The thumb presses this part of a mini stapler, with up to 150 N anywhere on top. Distances are ahead of the hinge axis, heights from it, with the part level.

- The driver is a bent steel strip, 12.6 mm wide and 0.4 mm thick. Its flat top lies at 14.4 mm, with 2.2 mm holes at 35.5, 39.5 and 43.5 mm. Its blade turns down at 47.5 mm and takes 120 N. The driver must be fixed here.
- A coil spring, 8 mm outside and 6.8 mm inside, pushes up at 24 mm with 6 to 10 N.
- The hinge pin is 2.4 mm thick. Around it, a steel frame leaves 11.5 mm of width inside.
- The magazine below is up to 16 mm wide.
- Pressed home, the part tips 6.6 degrees forward from level, and 5.2 degrees from the frame, whose flat top lies 7.3 mm above the axis. The base has a cheek on each side of the hinge, 21 mm wide over both. They rise to 6.3 mm above the axis and slope down to 1.8 mm at 16 mm ahead. Frame and cheeks must be cleared.
- For loading, the part swings back 127 degrees from level. The stapler's base ends 6.5 mm behind the axis and the desk is 11.1 mm below it; both must be cleared.

It is a visible part, used indoors, and 500,000 are needed each year.

A smooth thumb surface with seats and lugs inside points to one injection moulding, in ABS.

The outside is a dome 27.4 mm wide, with walls about 1.8 mm thick at the crease where the mould parts. Inside, a flat bolster lies over the blade's bend. Even if only its rear 0.78 mm bears, 120 / (12.6 × 0.78) gives 12 MPa. Three 2 mm posts pass through the driver's holes and are heat staked; the bolster carries the stroke.

Ribs 1 mm thick back up the driver's seat, and two deeper ones run from wall to wall just behind it. A small cross reaches into the coil spring and centres it.

Two lugs, 1.3 mm thick, fit inside the frame on the pin. With the full 150 N right over the pin, each bears 75 / (2.4 × 1.3) = 24 MPa. Side cores form their holes. The tail is cut off at a slant, so that it clears the base by 0.5 mm when swung back.

The model, in FreeCAD:

```python
"""Cap."""

import FreeCAD as App
import Part
from FreeCAD import Vector
from math import comb, cos, radians, sin, tan


def turned(y, z, angle):
    """A point (y, z), lifted about the hinge."""
    a = radians(angle)
    return y * cos(a) + z * sin(a), z * cos(a) - y * sin(a)


REACH = 49
PIN_D = 2.4
LIFT, CAP_TILT = 7.7, 12  # magazine and cap at rest
OPEN = 115
RISE = CAP_TILT - LIFT  # the cap over the magazine at rest
DRAFT = 1
PLAY = 0.2
RIB_T = 1
LEG = 6
FLOOR = -3.5
TAIL_Y = REACH + 6.5
BOSS_Y = -24
BLADE_T = 0.4
BLADE_W = 12.6
BLADE_R = 0.6
TIP_Z = FLOOR + LEG + 1.3
RAKE = 6  # the blade leans forward, toward its tip, by this angle
SEAT_Z, SEAT_END, POSTS, POST_D, POST_HEAD = 14.4, -33.2, (-43.5, -39.5, -35.5), 2, (3.4, 0.9)
TIP, SEAT_MID = turned(-REACH + BLADE_T / 2, TIP_Z, -RISE), SEAT_Z - BLADE_T / 2
KNEE = (TIP[0] + (SEAT_MID - TIP[1]) * tan(radians(RAKE)), SEAT_MID)
CREASE, SKIRT, SKIRT_IN = 6.1, 4.2, 1
BOXY = [(0, 0), (0.45, 0.01), (0.78, 0.04), (0.96, 0.1), (1, 0.2), (0.93, 0.5), (0.81, 0.85), (0.62, 0.975), (0, 1)]
OVAL = [(0, 0), (0.4, 0.02), (0.72, 0.08), (0.93, 0.17), (1, 0.3), (0.88, 0.58), (0.55, 0.84), (0.27, 0.96), (0, 1)]
DOME = [(0, -57, 8, 13.7, 0), (5.5, -56.6, 6, 13.4, 0), (11.8, -55, -10, 13.6, 0.8), (11.9, -49, -31, 13.8, 1), (11.9, -40, -40, 0, 1)]
ROOM = [(0, -55.2, 6.2, 11.9, 0), (4.8, -54.9, 3.5, 11.6, 0), (10, -53.6, -12, 11.9, 0.8), (10, -48.5, -31.5, 12.8, 1), (10, -40, -40, 0, 1)]
CROWN_R = 0.005  # the last ring of a dome, all but a point
TAIL = [turned(TAIL_Y - REACH + 0.5, z, -OPEN - CAP_TILT) for z in (0, -5, -8)]  # clears shell and desk when open
CAP_SIDE = [(-58, CREASE - SKIRT), TAIL[0], TAIL[2], turned(30, -12, -OPEN - CAP_TILT), (-58, 30)]
CAP_RIB_X, CAP_LUG_T, CAP_LUG_R, CAP_PEG = 4.8, 1.3, 2.9, (5.2, 1.2)
CAP_LUG = [(-8.3, 15), (-3.4, -CAP_LUG_R), (4.8, -CAP_LUG_R), (TAIL[1][0], 6.5), *TAIL[1:], (TAIL[2][0], 15)]
BEAM_Y, BEAM_Z = (SEAT_END + 0.8, SEAT_END + 3.8), 11  # deep ribs from wall to wall under the thumb
BOLSTER_Y, BOLSTER_T = KNEE[0] + BLADE_R + BLADE_T / 2, 1.4  # flat seat over the blade
SIDES = (-1, 1)


def both(half):
    """A whole outline from its right half."""
    return half + [(-u, *rest) for u, *rest in reversed(half) if u]


def across(corners):
    """A side outline (y, z), drawn out along x."""
    points = [Vector(-20, y, z) for y, z in corners]
    return Part.Face(Part.makePolygon(points + points[:1])).extrude(Vector(40, 0, 0))


def rectangle(x, y, z, length, width):
    """A level rectangle about a point."""
    u, v = length / 2, width / 2
    corners = [(-u, -v), (u, -v), (u, v), (-u, v), (-u, -v)]
    return Part.makePolygon([Vector(x + a, y + b, z) for a, b in corners])


def rib(x, y, z, length, width, height):
    """An upright rib that widens upward by the draft."""
    more = 2 * height * tan(radians(DRAFT / 2))
    foot = rectangle(x, y, z, length, width)
    top = rectangle(x, y, z + height, length + more, width + more)
    return Part.makeLoft([foot, top], True)


def stud(d, grip, head, staked):
    """A stud along z: with its head, or straight and of the same volume."""
    if staked:
        top = Part.makeCylinder(head[0] / 2, head[1], Vector(0, 0, grip))
        return Part.makeCylinder(d / 2, grip).fuse(top)
    return Part.makeCylinder(d / 2, grip + head[1] * (head[0] / d) ** 2)


def ring(z, front, back, half, oval):
    """The cap's plan at one height."""
    plan = [(u + (p - u) * oval, v + (q - v) * oval) for (u, v), (p, q) in zip(both(BOXY), both(OVAL))]
    points = [Vector(u * half, front + v * (back - front), CREASE + z) for u, v in plan]
    curve = Part.BSplineCurve()
    curve.interpolate(Points=points, PeriodicFlag=True, Parameters=[float(i) for i in range(len(plan) + 1)])
    return Part.Wire([curve.toShape()])


def pebble(rows, drop, inset):
    """A dome over the crease, on a wall that drops from it and leans in by inset."""
    weights = [[comb(4, i) * (k / 10) ** i * (1 - k / 10) ** (4 - i) for i in range(5)] for k in range(10)]
    rings = [ring(*[sum(w * v for w, v in zip(ws, column)) for column in zip(*rows)]) for ws in weights]
    top, mid = rows[-1][:2]
    crown = ring(top, mid - CROWN_R, mid + CROWN_R, CROWN_R, 1)
    dome = Part.makeLoft(rings + [crown], True, False, False, 8)
    _, front, back, half, _ = rows[0]
    wall = Part.makeLoft([ring(-drop, front + inset, back - inset, half - inset, 0), ring(*rows[0])], True)
    return dome.fuse(wall)


staked = True

room = pebble(ROOM, 10, -10 * tan(radians(DRAFT)))

# ribs that carry driver and spring
inside = rib(0, BOLSTER_Y, SEAT_Z, BLADE_W, BOLSTER_T, 5)
for x in (-CAP_RIB_X, 0, CAP_RIB_X):
    inside = inside.fuse(rib(x, BOLSTER_Y + (REACH - 10) / 2, SEAT_Z, RIB_T, REACH - 10, 5))
for y in (*POSTS, BOSS_Y):
    inside = inside.fuse(rib(0, y, SEAT_Z, 2 * CAP_RIB_X, RIB_T, 5))
for y in POSTS:
    pad_r = POST_D / 2 + 0.3
    pad = Part.makeCone(pad_r, pad_r + 5 * tan(radians(DRAFT / 2)), 5, Vector(0, y, SEAT_Z))
    inside = inside.fuse(pad)
for y in BEAM_Y:
    inside = inside.fuse(rib(0, y, BEAM_Z, 30, RIB_T, 8))

# cross in the cap spring
for length, width in ((CAP_PEG[0], RIB_T), (RIB_T, CAP_PEG[0])):
    corner = Vector(-length / 2, BOSS_Y - width / 2, SEAT_Z - CAP_PEG[1])
    inside = inside.fuse(Part.makeBox(length, width, CAP_PEG[1], corner))

# hinge lugs
lug_side = across(CAP_LUG)
low_edges = [
    e for e in lug_side.Edges
    if abs(e.CenterOfMass.x) < 1e-4 and abs(e.CenterOfMass.z + CAP_LUG_R) < 1e-4
]
lug_side = lug_side.makeFillet(2.6, low_edges)
pin_hole = Part.makeCylinder((PIN_D + PLAY) / 2, 40, Vector(-20, 0, 0), Vector(1, 0, 0))
for s in SIDES:
    lug = rib(s * CAP_RIB_X, 0, -CAP_LUG_R, CAP_LUG_T, 20, 18)
    inside = inside.fuse(lug.common(lug_side).cut(pin_hole))
inside = inside.removeSplitter()

middle = [[(a + b) / 2 for a, b in zip(*rows)] for rows in zip(DOME, ROOM)]
inside = inside.common(pebble(middle, 10, 0))  # they end inside the wall

cap = pebble(DOME, SKIRT + PLAY, SKIRT_IN).cut(room).common(across(CAP_SIDE)).fuse(inside)
for y in POSTS:
    post = stud(POST_D, BLADE_T, POST_HEAD, staked)
    cap = cap.fuse(post.rotated(Vector(0, 0, 0), Vector(1, 0, 0), 180).translated(Vector(0, y, SEAT_Z)))

result = cap
Part.show(result)
```
